The shaft joins a small motor's rotor to its bearings and keeps the rotor from flying off. It turns at 22,500 rpm outdoors and takes knocks through the propeller.

Datum: motor axis, arm's top face at z = 0.

- Two ball bearings with 2 mm bores, at z = 0.1 to 2.6 and 8.2 to 10.7. The shaft must slide through them at assembly.
- The rotor's bell has a 2 mm bore from z = 11 up to a ledge at z = 16.5, and must never come loose.
- Brass washers 0.3 mm thick lie under the lower bearing and over the upper one.
- A DIN 6799 clip, size 1.5 and 0.4 mm thick, goes under the lower washer, with 0.15 mm of end float.
- A hole in the arm gives room down to z = -3.
- Lift pulls upward with 2.8 N.
- 8,000 a year.

One shaft has to be tight in the bell and free in the bearings, so it has two ground diameters: 2.01 mm over the top 5.5 mm, for a press fit, and 1.99 mm below. Its upper end lands on the bell's ledge, which sets the depth without a gauge.

The clip's groove starts at z = -0.75. With clip and washer in place, that leaves the 0.15 mm of float. The groove is 0.5 mm wide and 1.5 mm in diameter. Lift stresses it by 2.8/1.77 = 1.6 MPa, so pull is no concern. Bending in a crash is, but at the upper bearing, where the shaft is 1.99 mm thick; the groove lies on the free end past the lower bearing, which the bending does not reach. Below the groove, 0.65 mm of full diameter backs the clip, and the shaft ends at z = -1.5, inside the arm.

Stainless 420 can be hardened and resists damp grass. Ends and groove are turned while it is soft, then it is hardened and ground. The 0.1 mm chamfers start it into bearings and bell.

The model, in CadQuery:

```python
"""Motor shaft."""

import cadquery as cq

TUBE_TOP = 10.7
BEARING_SINK = 0.1
SHAFT_D, SHAFT_Z, SHAFT_L, SHAFT_EDGE = 2, -1.5, 18, 0.1
SHAFT_PRESS, SHAFT_PLAY, END_FLOAT = 0.01, 0.01, 0.15  # tight in the bell; sliding in the bearings; along the axis
CLIP_GROOVE_D = 1.5
CLIP_GROOVE_W = 0.5
CLIP_T = 0.4
WASHER_T = 0.3
BELL_FLOOR = TUBE_TOP + WASHER_T
CLIP_Z = BEARING_SINK - WASHER_T - END_FLOAT - CLIP_T
SHAFT_SEAT_L = SHAFT_Z + SHAFT_L - BELL_FLOOR

seat = (
    cq.Workplane("XY", origin=(0, 0, BELL_FLOOR))
    .circle((SHAFT_D + SHAFT_PRESS) / 2)
    .extrude(SHAFT_SEAT_L)
)
clip_groove = (
    cq.Workplane("XY", origin=(0, 0, CLIP_Z))
    .circle(SHAFT_D)
    .circle(CLIP_GROOVE_D / 2)
    .extrude(CLIP_GROOVE_W)
)
shaft = (
    cq.Workplane("XY", origin=(0, 0, SHAFT_Z))
    .circle((SHAFT_D - SHAFT_PLAY) / 2)
    .extrude(BELL_FLOOR - SHAFT_Z)
    .union(seat)
    .faces("<Z or >Z")
    .edges()
    .chamfer(SHAFT_EDGE)
    .cut(clip_groove)
)

result = shaft
```
